Below the lower-leg tube of a walking exoskeleton, a stem rocks in the ankle housing between two springs. Datum: ankle axis (y); x forward, z up.

- Pivot: 12 mm pin in two flanged bushes, 14 mm outside, 9 long, flanges 1 mm thick. Housing walls stand at y ±14.
- Leg tube: 19.96 mm outside, 14 inside, on the z axis, its end at z 24. It has a 5 mm cross hole along y at z 43 and must not work loose.
- Springs: bore 12.5 mm, pressing at x ±8, z −27. They must stay centred.
- Rubber pads stop the stem at 10 degrees each way, between z −45 and −63.
- A 4 mm cable comes down the tube and leaves rearward above the pivot.
- Load: 1,245 N on the sole, up to 130 mm inboard or 135 mm ahead of the ankle.
- Near wet floors; keep it light. 200 a year.

Five bores cross in a piece 126 mm long, and most are press fits. I want a tough metal that doesn't rust and weighs less than steel, so I mill it from grade 2 titanium, which yields at about 275 MPa.

The body is 25.8 mm across. With the bushes' flanges that makes 27.8 mm between walls 28 mm apart. Above the pivot it is 28 mm deep, and below it a 16 mm tail fits between the springs and reaches z −64 to meet the pads.

Load on the inner edge of the sole bends the stem sideways with 162 Nm, or about 109 MPa beside the pivot bore. Load on the ball of the foot gives about 113 MPa in the neck below it.

The tube presses 38 mm deep into a bore of 19.93 mm, and a 5 mm pin crosses both. A 10 mm pin through the tail sticks out on both sides to centre the springs. The cable leaves by an 8.5 mm hole at z 17.5.

A bush goes into the pivot bore from each side. A square edge, or a lead-in of just 0.4 mm, can catch the bend under its flange, hold the flange off the face and use up the 0.2 mm of side play. So both mouths have a chamfer of 1.7 mm at 45 degrees, 17.4 mm across. The chamfers take the stress beside the bore from 104 MPa to the 109 MPa above, which the titanium still bears easily.

The part in build123d (millimetres):

```python
"""Ankle stem."""

import math
from build123d import *

def symmetric(*half):
    return [*half, *[(-u, *rest) for u, *rest in reversed(half)]]


DOWEL = {d: d - 0.02 for d in (4, 5, 8, 10)}
TUBE_D = 20
SPRING_Z = -27
SPRING_X = (8, 41.2)
STEM_SOCKET = (24, 62)
STEM_PIN_Z = 43
STEM_TIP = -64
WAYS = {"+x": (1, 0, 0), "-x": (-1, 0, 0), "+y": (0, 1, 0), "-y": (0, -1, 0), "+z": (0, 0, 1), "-z": (0, 0, -1)}


def tangent(first, second):
    """The direction of the line from one circle (centre, radius; negative turns right) to the next."""
    (p, r), (q, s) = first, second
    return (q - p) / complex(math.sqrt(max(abs(q - p) ** 2 - (s - r) ** 2, 0)), s - r)


def outline(*corners):
    """A closed sketch through corners (u, v) or (u, v, radius)."""
    spots = [complex(c[0], c[1]) for c in corners]
    sense = math.copysign(1, sum((a.conjugate() * b).imag for a, b in zip(spots, spots[1:] + spots[:1])))
    rough, circles = [(s, sense * c[2] if len(c) == 4 else 0) for s, c in zip(spots, corners)], []
    for k, corner in enumerate(corners):
        radius = corner[2] if len(corner) > 2 else 0
        if len(corner) == 4 or not radius:
            circles.append(rough[k])
            continue
        a, b = tangent(rough[k - 1], rough[k]), tangent(rough[k], rough[(k + 1) % len(spots)])
        turn = math.atan2((b / a).imag, (b / a).real)
        radius = math.copysign(radius, turn)
        circles.append((spots[k] + a / abs(a) * radius * (1j - math.tan(turn / 2)), radius))
    lines = []
    for (p, r), (q, s) in zip(circles, circles[1:] + circles[:1]):
        way = tangent((p, r), (q, s))
        lines.append([(w.real, w.imag) for w in (p - 1j * way * r, q - 1j * way * s, way)])
    with BuildSketch() as sketch:
        with BuildLine():
            for (start, end, way), following in zip(lines, lines[1:] + lines[:1]):
                Line(start, end)
                if math.dist(end, following[0]) > 1e-6:
                    TangentArc(end, following[0], tangent=way)
        make_face()
    return sketch.sketch


def point(axis, level, u, v):
    return {"x": (level, u, v), "y": (u, level, v), "z": (u, v, level)}[axis[-1]]


def plane(axis, level):
    return {"x": Plane.YZ.offset(level), "y": Plane.XZ.offset(-level), "z": Plane.XY.offset(level)}[axis]


def facing(face, level, u=0, v=0):
    """A place on the face that looks this way, with its z pointing out."""
    return Plane(point(face, level, u, v), (0, 1, 0) if face[1] == "x" else (1, 0, 0), WAYS[face]).location


def pad(axis, start, end, sketch, mode=Mode.ADD, on=Location()):
    way = Vector(WAYS["+" + axis]) * (end - start)
    extrude(on * plane(axis, start).location * sketch, way.length, dir=(on * Pos(way)).position - on.position, mode=mode)


def spin(profile, mode=Mode.ADD, places=(Location(),)):
    """Revolves a profile of (diameter, z) or (diameter, z, radius) about z, at each place."""
    solid = revolve(Plane.XZ * outline(*[(d / 2, *rest) for d, *rest in profile]), Axis.Z, mode=Mode.PRIVATE)
    add([place * solid for place in places], mode=mode)


def drill(face, level, spots, d, depth, sink=0, on=Location()):
    """Holes from the face that looks this way; sink is the diameter of a countersink or lead-in."""
    mouth = [(d, (d - sink) / 2), (sink, 0)] if sink else [(d, 0)]
    spin([(0, -depth), (d, -depth), *mouth, (0, 0)], Mode.SUBTRACT, [on * facing(face, level, *s) for s in spots])


STEM_BORE = TUBE_D - 0.07  # 0.03 under the leg tube's 19.96, for the press fit

(low, high), half = STEM_SOCKET, SPRING_X[0]
with BuildPart() as p:
    pad("y", -12.9, 12.9, outline(*symmetric((half, STEM_TIP, 1), (half, -10.5, 6.2), (14, -5, 8), (14, high, 2))))
    # The pivot bore; both mouths clear the bend under a bush's flange.
    spin([(0, -12.9), (17.4, -12.9), (14, -11.2), (14, 11.2), (17.4, 12.9), (0, 12.9)], Mode.SUBTRACT, [facing("+y", 0)])
    drill("+z", high, [(0, 0)], STEM_BORE, high - low, sink=21)
    drill("+z", high, [(0, 0)], 14.5, high - 13)
    drill("-x", -14, [(0, 17.5)], 8.5, 14)
    drill("-x", -half, [(0, SPRING_Z)], DOWEL[10], 2 * half)
    drill("+y", 12.9, [(0, STEM_PIN_Z)], DOWEL[5], 26)

result = p.part
```
